A robot's display neck turns on a servo and a ball bearing, and this part holds both in the mouth of a fixed steel tube. Depths count from the bearing's top face. The bearing is 40 x 52 x 7 mm. The tube, 76 mm outside and 70 inside, ends at 4 mm, and three M3 screws come through its wall at 17 mm, at 75, 180 and 285 degrees from the front. The servo's shoulder bears from below at 34 mm; its nose is 36 mm across and 16 long, and its four M3 screws come up from below on a 44 mm circle. A shaft 40 mm across runs from the bearing down to the servo. The servo sets the shaft's height. A push of 110 N can act 105 mm above the bearing. 1,000 a year.

Bearing and servo must share one axis, or the servo's own bearings would fight the large one. So the part is turned from aluminium bar, with the bearing's seat and the servo's pilot bored in one chucking.

Outside, a 69.5 mm spigot slides into the tube, and a 4 mm flange rests on its end and carries the weight. The bearing's seat is 0.03 mm over size, for retaining compound, since a press fit would distort such a thin ring. It is 7.3 mm deep: the servo sets the height, so the bearing needs 0.3 mm of float below.

Under the seat the bore is 49 mm, clear of the 40 mm shaft. That leaves a wall of 10.25 mm, which gives the radial M3 screws ample thread. A 6 mm web at the bottom centres the servo's nose and takes its four screws. Black anodising finishes it.

The model, in CadQuery:

```python
"""Pan housing. Sits in the lower post's mouth, with the pan bearing on top and the servo under it."""

import math
import cadquery as cq

POST_D = 76
POST_TOP = 1145
POST_WALL = 3
HOUSING_FLANGE, HOUSING_L, HOUSING_WEB, HOUSING_PLAY = 4, 34, 6, 0.5
HOUSING_SCREW_Z, HOUSING_SCREW_ANGLES = 1128, (75, 180, 285)
NOSE_D = 36
SERVO_PCD = 44
PAN_BEARING = (40, 52, 7)
PAN_FLOAT = 0.3  # room under the pan bearing, which the servo's flange places
LEAD_IN = 0.5
SEAT_PLAY = 0.03  # on the diameter of slip fits, such as the thin-section bearings' seats, which a press fit would distort


def sin(angle):
    return math.sin(math.radians(angle))


def cos(angle):
    return math.cos(math.radians(angle))


def polar(r, angle, z=0):
    return (r * sin(angle), -r * cos(angle), z)


def radial(r, angle, z):
    """A plane on the body's side: z points outward and y up."""
    return cq.Plane(origin=polar(r, angle, z), xDir=(cos(angle), sin(angle), 0), normal=polar(1, angle))


def bolt_circle(d):
    return [polar(d / 2, 45 + 90 * k)[:2] for k in range(4)]


def turned(profile):
    """The solid that a list of (radius, z) sweeps about z."""
    return cq.Workplane("XZ").polyline(profile).close().revolve(360, (0, 0, 0), (0, 1, 0))


HOUSING_R = POST_D / 2 - POST_WALL - HOUSING_PLAY / 2
HOUSING_OUTSIDE = [(HOUSING_R - 1, -HOUSING_L), (HOUSING_R, 1 - HOUSING_L), (HOUSING_R, -HOUSING_FLANGE), (POST_D / 2, -HOUSING_FLANGE), (POST_D / 2, -1), (POST_D / 2 - 1, 0)]
PAN_SEAT_R = (PAN_BEARING[1] + SEAT_PLAY) / 2
HOUSING_BORE = [(PAN_SEAT_R + LEAD_IN, 0), (PAN_SEAT_R, -LEAD_IN), (PAN_SEAT_R, -PAN_BEARING[2] - PAN_FLOAT), (PAN_BEARING[1] / 2 - 1.5, -PAN_BEARING[2] - PAN_FLOAT),
                (PAN_BEARING[1] / 2 - 1.5, HOUSING_WEB - HOUSING_L), (NOSE_D / 2 + 0.05, HOUSING_WEB - HOUSING_L), (NOSE_D / 2 + 0.05, -HOUSING_L)]

servo_holes = cq.Workplane("XY", origin=(0, 0, -HOUSING_L)).pushPoints(bolt_circle(SERVO_PCD)).circle(1.5).extrude(HOUSING_WEB)
housing = turned(HOUSING_OUTSIDE + HOUSING_BORE).cut(servo_holes)
for a in HOUSING_SCREW_ANGLES:
    side = radial(HOUSING_R, a, HOUSING_SCREW_Z - POST_TOP)
    housing = housing.cut(cq.Workplane(side).circle(1.5).extrude(HOUSING_R - NOSE_D / 2, both=True))

result = housing
```
